- Joins a prosthetic hand's motor housing to the frame of its digits, and holds the gears that turn the drive through 90°.
- Datum: motor axis; z = 0 on the housing's top face; mm.
- Housing: 20 bore; M2.5 screws at radius 13.4, at −35, 55, 135 and 200°; 2 mm dowel at 95°.
- On the axis: a pressed ring, 15 outside, up to z 5.5; above it a 13 x 4 bearing.
- Bevel wheel: axis along y at z 18.5, 8.5 radius, sweeping up to 8.9 from the motor axis. A 20 mm dome covers it from z 18.5; M2 screw at y 7.3.
- Frame cheek at y = −12.5. On it (x, z): 8 mm bush (0, 18.5); M2.5 screws (−10.5, 2.2), (−7.2, 19.5); M2.5 axle (−4.8, 7.8); 3 mm dowel (6, 2.2); 3 mm stop pin (−5.9, 14); M3 pivot screw (4.9, 28.4).
- Loads: 484 N on the stop pin, at y = −16.7; 100 N sideways at a fingertip.
- Up to 60 °C; 1,000 a year.

Everything on the cheek's side must sit true to the motor axis, so one solid piece carries both. It is 6061-T6, turned and then milled from several sides. Spigot, ring bore and bearing bore are cut in one chucking, which keeps the bevel pinion in line.

The round part steps down from a 32 mm flange, 4.5 mm thick, over a 22 mm collar to a 20 mm head that matches the dome. The gear chamber is narrower than the bearing over part of its rim, and that lip keeps the bearing's outer ring in.

Toward the frame stands a flat pad, 7 mm deep behind the bush. The depth gives the bush a long seat, and lets the stop pin be pressed in 5 mm deep: 484 / (3 × 5) = 32 MPa on average. The force acts 4.2 mm out from the pad, though, so without help from the cheek the hole's mouth bears 4 + 6 × 4.2 / 5 = 9 times that, 290 MPa. So near the pad's edge, 6061-T6 yields in bearing at about 330 MPa: the hole holds, with little to spare.

Above the pad an ear, 4 mm thick, reaches up to the finger pivot. Screwed to it, the frame's cheek is braced against the sideways knock.

The model, in FreeCAD:

```python
"""Drive head. The origin is on the motor axis, 45 mm below the housing's top face."""

from math import acos, atan2, cos, degrees, hypot, radians, sin, sqrt
import FreeCAD as App
import Part
from FreeCAD import Vector

LEAD = 0.3  # lead-in chamfer of bores and shaft ends
PLAY = 0.04  # clearance of a running fit
SLIP = 0.02  # clearance of a pin that locates, or is glued


def polar(radius, angle, centre=(0, 0)):
    return centre[0] + radius * cos(radians(angle)), centre[1] + radius * sin(radians(angle))


def bearing_to(a, b):
    return degrees(atan2(b[1] - a[1], b[0] - a[0]))


def span(a, b):
    return hypot(b[0] - a[0], b[1] - a[1])


SECTOR_MODULE, SECTOR_TEETH, CROSS_TEETH = 0.8, 47, 10
SPUR_MODULE, WHEEL_TEETH, SPUR_TEETH = 0.5, 37, 10
BEVEL_AXIS = (0, 63.5)
SPUR_MESH, SECTOR_MESH = 66, 245  # directions to the cross shaft's mate, and from the sector to it
CROSS_AXIS = polar(-SPUR_MODULE * (WHEEL_TEETH + SPUR_TEETH) / 2, SPUR_MESH, BEVEL_AXIS)
FINGER_PIVOT = polar(-SECTOR_MODULE * (SECTOR_TEETH + CROSS_TEETH) / 2, SECTOR_MESH, CROSS_AXIS)
MID_Y = -16
FRAME_W = 30
SHEET = 2
FAR_Y = MID_Y + FRAME_W / 2
FRAME_SCREWS = [(-10.5, 47.2), (-7.2, 64.5)]
FRAME_DOWEL, FRAME_DOWEL_D, FRAME_DOWEL_L = (6, 47.2), 3, 6
PEG_PRESS = 0.02
COLUMN = (0, 11.5)
JOINT_Z = 45
MOTOR_D = 20
FLANGE_R = 13.4
FLANGE_SCREWS = [polar(FLANGE_R, angle) for angle in (-35, 55, 135, 200)]
FLANGE_DOWEL = polar(FLANGE_R, 95)
FLANGE_DOWEL_D = 2
PAD_Y = FAR_Y - COLUMN[1]
HEAD_FLANGE_D, HEAD_FLANGE_Z, COLLAR_D, COLLAR_Z, HEAD_D = 32, 49.5, 22, 53.5, 20
PAD_BACK, PAD_LUG, PAD_FRONT, HEAD_FILLET = -5.5, -13.7, -10, 2.2
EAR_R, EAR_T, EAR_Z = 3.3, 4, 70.4  # the pad's ear, which the finger pivot is screwed to
PAD_SIDE = FINGER_PIVOT[0] + EAR_R
SHOULDER_R = 8.3  # behind the ear, the pad follows the guard's dome
HEAD_FOOT_Z = JOINT_Z - 3  # the end of its pilot
CHAMBER_R, CHAMBER_T, CHAMBER_D, CHAMBER_FILLET = 9.1, 5.3, 10.6, 2.1
BEARING_D = 13
BEARING_W = 4
BEARING_Z = 50.5
CHAMBER_Z = BEARING_Z + BEARING_W
PAD_THREAD, PAD_DRILL = 4.7, 5.5  # depths of the M2.5 holes
DOME_SCREW_Y = 7.3
DOME_THREAD = 4.5
RING_D = 15
BUSH_SEAT_D = 8
BUSH_LEAD = 0.2
STOP_R = 6.3
STOP_ANGLE = 100
STOP_D = 3
STOP_DEPTH = 5
STOP_PIN = polar(STOP_R, STOP_ANGLE, CROSS_AXIS)


def head_step(d, front, z, height):
    """A round step of the head, with the pad that carries the frame."""
    r = d / 2
    left = Vector(front, -sqrt(r**2 - front**2), z)
    points = [left, Vector(front, PAD_Y, z)]
    side_y = -sqrt(r**2 - PAD_SIDE**2)
    if side_y > PAD_Y:
        points += [Vector(PAD_SIDE, PAD_Y, z), Vector(PAD_SIDE, side_y, z)]
    else:  # the round is wider than the pad
        points.append(Vector(sqrt(r**2 - PAD_Y**2), PAD_Y, z))
    edges = [Part.LineSegment(a, b).toShape() for a, b in zip(points, points[1:])]
    edges.append(Part.Arc(points[-1], Vector(0, r, z), left).toShape())
    step = Part.Face(Part.Wire(edges)).extrude(Vector(0, 0, height))
    corners = [e for e in step.Edges
               if abs(hypot(e.CenterOfMass.x, e.CenterOfMass.y) - r) < 1e-6 and PAD_Y + 1 < e.CenterOfMass.y < -1]
    return step.makeFillet(HEAD_FILLET, corners)


def chamber_slot(height):
    """The room of the bevel pair."""
    slot = Part.makeCylinder(CHAMBER_R, height, Vector(0, 0, CHAMBER_Z)).common(
        Part.makeBox(HEAD_D, CHAMBER_T, height, Vector(-HEAD_D / 2, PAD_BACK, CHAMBER_Z)))
    return slot.makeFillet(CHAMBER_FILLET, [e for e in slot.Edges if e.BoundBox.ZLength > height / 2])


def on_pad(point):
    """A point (x, z) of the pad's face."""
    return Vector(point[0], PAD_Y, point[1])


def cheek_crown():
    """The top of the pad, from the upper frame screw over the bush to the ear."""
    screw = FRAME_SCREWS[1]
    r = screw[0] - PAD_FRONT
    angle = (bearing_to(FINGER_PIVOT, screw) - degrees(acos((EAR_R - r) / span(FINGER_PIVOT, screw)))) % 360
    foot_left, foot_right = on_pad((PAD_FRONT, top)), on_pad((PAD_SIDE, top))
    ear = [on_pad(polar(EAR_R, a, FINGER_PIVOT)) for a in (0, angle / 2, angle)]
    eye = [on_pad(polar(r, a, screw)) for a in (angle, (angle + 180) / 2, 180)]
    outline = Part.Wire([
        Part.LineSegment(foot_left, foot_right).toShape(),
        Part.LineSegment(foot_right, ear[0]).toShape(),
        Part.Arc(*ear).toShape(),
        Part.LineSegment(ear[2], eye[0]).toShape(),
        Part.Arc(*eye).toShape(),
        Part.LineSegment(eye[2], foot_left).toShape(),
    ])
    return Part.Face(outline).extrude(Vector(0, PAD_BACK - PAD_Y, 0))


def pad_hole(at, radius, depth):
    """A hole into the pad's face."""
    return Part.makeCylinder(radius, depth, on_pad(at), Vector(0, 1, 0))


top, spigot = BEVEL_AXIS[1], (MOTOR_D - PLAY) / 2
part = Part.makeCone(spigot - LEAD, spigot, LEAD, Vector(0, 0, HEAD_FOOT_Z))
for piece in (
    Part.makeCylinder(spigot, JOINT_Z - HEAD_FOOT_Z - LEAD, Vector(0, 0, HEAD_FOOT_Z + LEAD)),
    head_step(HEAD_FLANGE_D, PAD_LUG, JOINT_Z, HEAD_FLANGE_Z - JOINT_Z),
    head_step(COLLAR_D, PAD_FRONT, HEAD_FLANGE_Z, COLLAR_Z - HEAD_FLANGE_Z),
    head_step(HEAD_D, PAD_FRONT, COLLAR_Z, top - COLLAR_Z),
    cheek_crown(),
):
    part = part.fuse(piece)
part = part.removeSplitter()

ear_back = PAD_Y + EAR_T
cuts = [
    # room for the ear screw's head
    Part.makeBox(HEAD_D, HEAD_D, HEAD_D, Vector(-HEAD_D / 2, ear_back, EAR_Z)),
    Part.makeBox(HEAD_D, HEAD_D, HEAD_D, Vector(0, ear_back, top)).cut(
        Part.makeCylinder(SHOULDER_R, HEAD_D, Vector(0, ear_back, top), Vector(0, 1, 0))),
    Part.makeCylinder(RING_D / 2, BEARING_Z - HEAD_FOOT_Z, Vector(0, 0, HEAD_FOOT_Z)),
    Part.makeCone(RING_D / 2 + LEAD, RING_D / 2, LEAD, Vector(0, 0, HEAD_FOOT_Z)),
    Part.makeCylinder(BEARING_D / 2, BEARING_W, Vector(0, 0, BEARING_Z)),
    Part.makeCone(BEARING_D / 2 + LEAD, BEARING_D / 2, LEAD, Vector(0, 0, BEARING_Z)),
    chamber_slot(top - CHAMBER_Z),
    Part.makeCylinder(CHAMBER_D / 2, top - CHAMBER_Z, Vector(0, 0, CHAMBER_Z)),
]
for at, d in (*((screw, 2.7) for screw in FLANGE_SCREWS), (FLANGE_DOWEL, FLANGE_DOWEL_D + SLIP)):
    cuts.append(Part.makeCylinder(d / 2, HEAD_FLANGE_Z - JOINT_Z, Vector(*at, JOINT_Z)))
for radius, depth in ((1, DOME_THREAD), (0.8, DOME_THREAD + 1)):
    cuts.append(Part.makeCylinder(radius, depth, Vector(0, DOME_SCREW_Y, top - depth)))
cuts += [
    pad_hole(BEVEL_AXIS, BUSH_SEAT_D / 2, PAD_BACK - PAD_Y),
    Part.makeCone(BUSH_SEAT_D / 2 + BUSH_LEAD, BUSH_SEAT_D / 2, BUSH_LEAD, on_pad(BEVEL_AXIS), Vector(0, 1, 0)),
]
for at in (*FRAME_SCREWS, CROSS_AXIS):
    cuts += [pad_hole(at, 1.25, PAD_THREAD), pad_hole(at, 1.025, PAD_DRILL)]
cuts += [
    pad_hole(FRAME_DOWEL, (FRAME_DOWEL_D - PEG_PRESS) / 2, FRAME_DOWEL_L - SHEET + LEAD),
    pad_hole(FRAME_DOWEL, FRAME_DOWEL_D / 2 - 0.1, FRAME_DOWEL_L - 1),
    pad_hole(STOP_PIN, (STOP_D - PEG_PRESS) / 2, STOP_DEPTH + LEAD),
    pad_hole(STOP_PIN, STOP_D / 2 - 0.1, STOP_DEPTH + 1),
    pad_hole(FINGER_PIVOT, 1.6, EAR_T),
]
for tool in cuts:
    part = part.cut(tool)

result = part.removeSplitter()
Part.show(result)
```
